The hinged toe of a small robot's left foot is driven by a servo that stands between two plates on the sole; this is the plate on the inner side, which also carries the pivot pin. From the toe axis, the case reaches 10 mm back and 31 forward and is 20 high, with M2 case screws at 7.5 back and 28.5 forward, 7.5 above and below; the sole's upper face is 17 below, with M2 screws that reach 4 mm up through it at 4 back and 27 forward, 2 mm beyond the case bottom. The plate may start 1 mm short of the case bottom, the heel's arm swings 6 mm beyond it, the pin has a 5.06 mm shank and a 7 × 0.9 head, and the servo stalls with 50 N on the toe's tip, 40 mm ahead; one plate a year.

At stall the tip force of 50 N divides between two plates, so about 25 N comes here. Stiff seats matter more than strength, and 6 mm acetal gives room for them and keeps 1 mm from the heel's arm.

The servo's bottom sits 1 mm deep in a milled pocket, held by four case screws with sunk heads. The pin's head lies under the servo in a recess of its own, and its shank is pressed into the 4 mm behind.

The lower edge stands on the sole and has two blind M2 threads. With the tap drill they go 5.6 mm up and stop 1.2 mm short of the pocket's edge, so the floor of the seat stays whole.

The plate is 58 × 30 mm. Its lower front corner is square, to stand on the sole as far forward as it can. The lower rear one is rounded at 12 mm, up to just behind the rear screw.

The part in build123d (millimetres):

```python
"""Left toe inner. z runs outward along the toe axis, from 0 at the top of the servo's mounting lugs; the case bottom is at z = -30."""

import math
from collections import namedtuple
from build123d import *

Y = Vector(0, 1, 0)
Z = Vector(0, 0, 1)
PLATE = 6
LEAD_IN = 0.3
SEAT_PLAY = 0.2  # all round a servo case
CLEAR = {2: 2.2, 2.5: 2.7, 3: 3.2}
PITCH = {2: 0.4, 2.5: 0.45, 3: 0.5}
TAP_DRILL = {2: 1.6, 2.5: 2.05, 3: 2.5}
COUNTERBORE = {2: 4.4, 3: 6.2}
SUNK = 2
Servo = namedtuple("Servo", "name length width nose depth lug_t lug_reach hole_pitch hole_across screw inset rated stall speed amps")
STANDARD = Servo("Servo", 41, 20, 10, 30, 2.5, 7, 48, 10, 3, 2.5, 0.7, 2.0, 375, 2.5)
CASE_R = 1.5
SPAN = STANDARD.depth - 1  # between the two plates of a block: the case sits 1 deep in the second
BASE_OUT = -SPAN - PLATE  # that plate's outer face
PIN_D = 5
PIN_HEAD_D = 7
PIN_HEAD_SEAT = -SPAN - 2
SIDE_HALF, SIDE_END, SIDE_R = 13, 8.5, 6  # a block's plate: half its width, beyond the case, corners
TOE_UP = 17
TOE_SCREWS = (-4, 27)


def middle(servo):
    return servo.length / 2 - servo.nose


def tail(servo):
    return servo.length - servo.nose


def grid(x, dx, dy):
    return [(x + i * dx / 2, j * dy / 2) for i in (-1, 1) for j in (-1, 1)]


def case_holes(servo):
    return grid(middle(servo), servo.length - 2 * servo.inset, servo.width - 2 * servo.inset)


AXIS = [(0, 0)]


def slab(corners, z0, z1, radii=None):
    """A plate with straight edges; radii gives each corner's radius."""
    with BuildSketch(Plane.XY.offset(z0)) as outline:
        Polygon(*corners, align=None)
        for corner, r in zip(corners, radii or ()):
            if r:
                fillet(outline.vertices().sort_by_distance(corner)[0], r)
    extrude(outline.sketch, amount=z1 - z0, dir=Z)


def bore(points, d, z0, z1, on=Plane.XY, lead=0):
    """Round holes from their mouth at z0 to z1."""
    way = on.z_dir * math.copysign(1, z1 - z0)
    with BuildSketch(on.offset(z0)) as holes:
        with Locations(*points):
            Circle(d / 2)
    extrude(holes.sketch, amount=abs(z1 - z0), dir=way, mode=Mode.SUBTRACT)
    if lead:
        with Locations(*[Plane(on.from_local_coords((x, y, z0)), z_dir=way) for x, y in points]):
            Cone(d / 2 + lead, d / 2, lead, align=(Align.CENTER, Align.CENTER, Align.MIN), mode=Mode.SUBTRACT)


def recess(points, w, h, r, z0, z1, on=Plane.XY, lead=0):
    """Windows or pockets with round corners, from their mouth at z0 to z1."""
    way = math.copysign(1, z1 - z0)
    mouth = Plane(on.offset(z0).origin, on.x_dir, on.z_dir * way)
    for grow, depth, taper in [(0, abs(z1 - z0), 0)] + [(lead, lead, 45)] * bool(lead):
        with BuildSketch(mouth) as shape:
            with Locations(*[(x, y * way) for x, y in points]):
                RectangleRounded(w + 2 * grow, h + 2 * grow, r + grow)
        extrude(shape.sketch, amount=depth, taper=taper, mode=Mode.SUBTRACT)


def tapped(points, way, d, grip, drilled=None):
    """Blind threads in the face that looks along way, for screws that go in by grip; drilled: a greater depth for the tap drill."""
    thread = grip + 2 * PITCH[d]
    with Locations(*[Plane(p, z_dir=way) for p in points]):
        Hole(d / 2, thread)
        Hole(TAP_DRILL[d] / 2, drilled or thread + 2 * PITCH[d])


def sunk(points, d, z0, z1, on=Plane.XY, depth=SUNK):
    """Holes for screws whose heads lie below the face at z0."""
    bore(points, CLEAR[d], z0, z1, on)
    bore(points, COUNTERBORE[d], z0, z0 + math.copysign(depth, z1 - z0), on)


def case_seat(servo, z0, z1, on):
    recess([(middle(servo), 0)], servo.length + 2 * SEAT_PLAY, servo.width + 2 * SEAT_PLAY, CASE_R + SEAT_PLAY, z0, z1, on, LEAD_IN)


def servo_pocket(on=Plane.XY):
    """The bottom of the case sits in it. Four M2x35 take the place of the servo's own M2x30, and bite 8 into the gear cover."""
    case_seat(STANDARD, -SPAN, -STANDARD.depth, on)
    sunk(case_holes(STANDARD), 2, BASE_OUT, -STANDARD.depth, on)


def pin_seat(on=Plane.XY, face=-STANDARD.depth):
    bore(AXIS, PIN_HEAD_D + 0.2, face, PIN_HEAD_SEAT, on)
    bore(AXIS, PIN_D, PIN_HEAD_SEAT, BASE_OUT, on, LEAD_IN)


def toe_side(z, drilled=None):
    """x is forward, y down."""
    back, front = -STANDARD.nose - SIDE_END, tail(STANDARD) + SIDE_END
    slab([(back, -SIDE_HALF), (front, -SIDE_HALF), (front, TOE_UP), (back, TOE_UP)], z, z + PLATE, [SIDE_R, SIDE_R, 0, 2 * SIDE_R])
    tapped([(x, TOE_UP, z + PLATE / 2) for x in TOE_SCREWS], Y, 2, 4, drilled)


with BuildPart() as part:
    toe_side(BASE_OUT)
    servo_pocket()
    pin_seat()

result = part.part
```
